Three of these links in each small robot arm, 900 a year, copy angles from one lever to another, two of them to keep a gripper level. Each joins two M3 screws, 2.9 mm over the thread and 80 mm apart, and turns freely on both; the arm's weight normally keeps it in tension, but a blocked arm can push or pull it with 40 N. It has 5.3 mm of width along the screws at the tightest place, the three in one arm must match in length, and they work indoors.

Length matters more than strength here, because any error tilts the gripper. The eyes are drilled 3.2 mm to turn freely, which leaves 0.15 mm of play on the pulling side of each screw. I therefore set them 79.7 mm apart, and under tension the rod spans 79.7 + 2 × 0.15 = 80 mm. The holes are printed at full size, so the drill only cleans them and can't correct their spacing. The three rods of an arm are therefore printed together, side by side and pointing the same way, so that an error in the printer's scale is the same in all three. A shared error would still tilt the gripper, so the scale is first corrected on a trial rod, until its eyes measure 79.7 mm between centres.

The rod is 5 mm thick, which leaves 0.3 mm of side play. The shank is 6 mm high with 1.6 mm bevels, about 25 mm² in section, so 40 N gives 1.6 MPa. In compression it would buckle at about 190 N, taking 3 GPa for PLA. The eyes are 10.6 mm across, with 3.7 mm of wall round the hole.

It is printed flat and solid in PLA, so the layers run from eye to eye.

The part in FreeCAD (millimetres):

```python
"""Rod."""

import math
import FreeCAD as App
import Part
from FreeCAD import Vector

LINK = 80  # main arm, forearm and rods, between their screws
PIVOT_HOLE = 3.2  # in the link that turns on an M3 screw
EDGE = 0.6
LEAD_IN = 0.3
EYE_R, ROD_T = 5.3, 5
ROD_W, ROD_BEVEL, ROD_NECK, ROD_NECK_R = 6, 1.6, 16, 1.2
ROD_TAKE_UP = 0.15  # the arm's weight keeps each rod taut, so its eyes stand in by their play on the thread, and the claw hangs level
ROD_EYES = [(ROD_TAKE_UP, 0), (LINK - ROD_TAKE_UP, 0)]
ALONG_Y = Vector(0, 1, 0)


def polar(radius, angle):
    return Vector(radius * math.cos(math.radians(angle)), 0, radius * math.sin(math.radians(angle)))


def belt(eye, eye_r, neck, neck_r):
    """The face inside a belt laid round two circles in the XZ plane, the neck on the +x side of the eye."""
    lean = math.degrees(math.acos((eye_r - neck_r) / (neck - eye).Length))
    eye_top, eye_bottom = eye + polar(eye_r, lean), eye + polar(eye_r, -lean)
    neck_top, neck_bottom = neck + polar(neck_r, lean), neck + polar(neck_r, -lean)
    edges = [
        Part.Arc(eye_top, eye + polar(eye_r, 180), eye_bottom).toShape(),
        Part.LineSegment(eye_bottom, neck_bottom).toShape(),
        Part.Arc(neck_bottom, neck + polar(neck_r, 0), neck_top).toShape(),
        Part.LineSegment(neck_top, eye_top).toShape(),
    ]
    return Part.Face(Part.Wire(edges))


def rims(part):
    """The outer edges of a plate's two end faces along y."""
    middle = part.BoundBox.Center.y
    return [edge for edge in part.Edges if abs(edge.CenterOfMass.y - middle) > 0.1]


def mouths(part, *diameters):
    """The edges of a part's round holes of these sizes, for their lead-in."""
    return [
        edge for edge in part.Edges
        if isinstance(edge.Curve, Part.Circle) and edge.isClosed() and round(2 * edge.Curve.Radius, 2) in diameters
    ]


def cross_holes(diameter, depth, *places):
    """The holes along y at places (x, z)."""
    return [Part.makeCylinder(diameter / 2, depth, Vector(x, 0, z), ALONG_Y) for x, z in places]


eye = belt(Vector(ROD_TAKE_UP, 0, 0), EYE_R, Vector(ROD_NECK, 0, 0), ROD_NECK_R).extrude(ALONG_Y * ROD_T)
eye = eye.makeChamfer(EDGE, rims(eye))
far_eye = eye.mirror(Vector(LINK / 2, 0, 0), Vector(1, 0, 0))

half = ROD_W / 2
shank = Part.Face(Part.makePolygon([
    Vector(0, ROD_BEVEL, -half),
    Vector(0, ROD_T - ROD_BEVEL, -half),
    Vector(0, ROD_T, -half + ROD_BEVEL),
    Vector(0, ROD_T, half - ROD_BEVEL),
    Vector(0, ROD_T - ROD_BEVEL, half),
    Vector(0, ROD_BEVEL, half),
    Vector(0, 0, half - ROD_BEVEL),
    Vector(0, 0, -half + ROD_BEVEL),
    Vector(0, ROD_BEVEL, -half),
])).extrude(Vector(LINK, 0, 0))

rod = eye.multiFuse([far_eye, shank]).removeSplitter()
for hole in cross_holes(PIVOT_HOLE, ROD_T, *ROD_EYES):
    rod = rod.cut(hole)
rod = rod.makeChamfer(LEAD_IN, mouths(rod, PIVOT_HOLE))

result = rod
Part.show(result)
```
